The last wheel of a small gearmotor drives the shaft that carries a robot's track sprocket. Heights are along that shaft.

- Shaft: 2.5 mm steel, knurled where the gear sits. The gear must turn with it.
- Driven at 4:1 by an 8-tooth pinion, module 0.5, 20°, shifted out by 0.4, on an axis 10 mm away. Its teeth run from -4.55 to +3.15.
- Below that pinion, on the same axis, is a wheel of radius 8.4 with its upper face at -4.55. It passes within 1.6 of the shaft's axis.
- Stops: a collar on the case at -4.25 and the lid at +3.3.
- Case wall at radius 8.8.
- 0.10 N m at stall, 240 rpm at most, both directions.
- Greased, closed case.

At stall the teeth carry 0.10 / 0.008 = 12.5 N. Shifted inward and cut deep, a tooth is only 0.74 thick at its root, and a load at its tip acts 1.23 above that. If one tooth takes it all on its 4 mm face, it is bent to 6 × 12.5 × 1.23 / (4 × 0.74²) = 42 MPa. Acetal yields at about 65, so the tooth holds at stall, with a factor of 1.5.

A ratio of 4:1 gives 32 teeth. They are shifted inward by 0.4 module to match the pinion, so the centre distance stays 10, and the tip radius of 8.4 clears the wall by 0.4.

The hub is 5 mm across and longer than the teeth, to give the knurl more grip. It can't run down to the floor, because the neighbouring wheel sweeps under it. It ends at -4.1, 0.45 above that wheel and 0.15 from the collar. At the top it stops 0.15 short of the lid.

The bore is 2.46, pressed on the knurl, with a chamfer at both mouths. Between hub and rim the web is thinned to 1.6, which evens out the moulding's shrinkage. The gate sits in a notch of the hub, below the face that may rub.

The model, in CadQuery:

```python
"""Output gear."""

import math
import cadquery as cq

END_PLAY = 0.15
LEAD_IN = 0.3
CASE_WALL = 1.2
LID_DEPTH = 4.5
MODULE, PRESSURE, SHIFT, BACKLASH = 0.5, 20, 0.4, 0.08
DEEP_DEDENDUM = 1.4
GEAR_TEETH = 32
GEAR_TIP_R = 8.4
OUTPUT_FACE = 4
OUTPUT_HUB_D = 5
OUTPUT_HUB_END = -4.1
GATE_POCKET_L, GATE_POCKET_W, GATE_SINK = 3, 1.6, 0.5  # the gears' gates are sunk below their thrust faces
SHAFT_D = 2.5
PRESS = 0.04
STACK_HIGH = LID_DEPTH - CASE_WALL - END_PLAY


def polar(r, angle):
    return r * math.cos(math.radians(angle)), r * math.sin(math.radians(angle))


def turned(profile):
    """Revolves (radius, z) points about z."""
    return cq.Workplane("XZ").polyline(profile).close().revolve(360, (0, 0), (0, 1))


def half_tooth(teeth, shift, r):
    """Half the angle of an involute tooth at radius r, in radians."""
    alpha, pitch_r = math.radians(PRESSURE), MODULE * teeth / 2
    involute = lambda a: math.tan(a) - a
    thickness = MODULE * (math.pi / 2 + 2 * shift * math.tan(alpha)) - BACKLASH / 2
    return thickness / (2 * pitch_r) + involute(alpha) - involute(math.acos(min(pitch_r * math.cos(alpha) / r, 1)))


def spur(teeth, z0, z1, dedendum=DEEP_DEDENDUM):
    """Involute teeth from z0 to z1, the first on +x; the wheel is shifted in."""
    shift, tip = -SHIFT, GEAR_TIP_R
    root, base = MODULE * (teeth / 2 - dedendum + shift), MODULE * teeth / 2 * math.cos(math.radians(PRESSURE))
    middle = (base + tip) / 2

    def at(r, way, tooth):
        return polar(r, 360 * tooth / teeth + way * math.degrees(half_tooth(teeth, shift, r)))

    profile = cq.Workplane("XY", origin=(0, 0, z0)).moveTo(*at(root, -1, 0))
    for k in range(teeth):
        if k:
            profile = profile.lineTo(*at(root, -1, k))
        profile = (
            profile.lineTo(*at(base, -1, k))
            .threePointArc(at(middle, -1, k), at(tip, -1, k))
            .lineTo(*at(tip, 1, k))
            .threePointArc(at(middle, 1, k), at(base, 1, k))
            .lineTo(*at(root, 1, k))
        )
    return profile.close().extrude(z1 - z0)


face, hub = OUTPUT_FACE / 2, OUTPUT_HUB_D / 2
gear = spur(GEAR_TEETH, -face, face)
for way, end in ((-1, -OUTPUT_HUB_END), (1, STACK_HIGH)):
    gear = gear.cut(turned([(0, way * face), (5.9, way * face), (5.8, way * 0.8), (0, way * 0.8)]))
    gear = gear.union(turned([(0, 0), (hub + 0.05, 0), (hub, way * end), (0, way * end)]))

# shaft bore, with a lead-in at both mouths
gear = gear.faces(">Z").workplane(origin=(0, 0, 0)).hole(SHAFT_D - PRESS)
gear = gear.faces("<Z or >Z").edges(cq.selectors.RadiusNthSelector(0)).chamfer(LEAD_IN)

# a notch across one side of the hub's end face; the gate lies on its floor
gate_pocket = (
    cq.Workplane("XY", origin=(GATE_POCKET_L / 2, 0, STACK_HIGH))
    .rect(GATE_POCKET_L, GATE_POCKET_W)
    .extrude(-GATE_SINK)
)

result = gear.cut(gate_pocket)
```
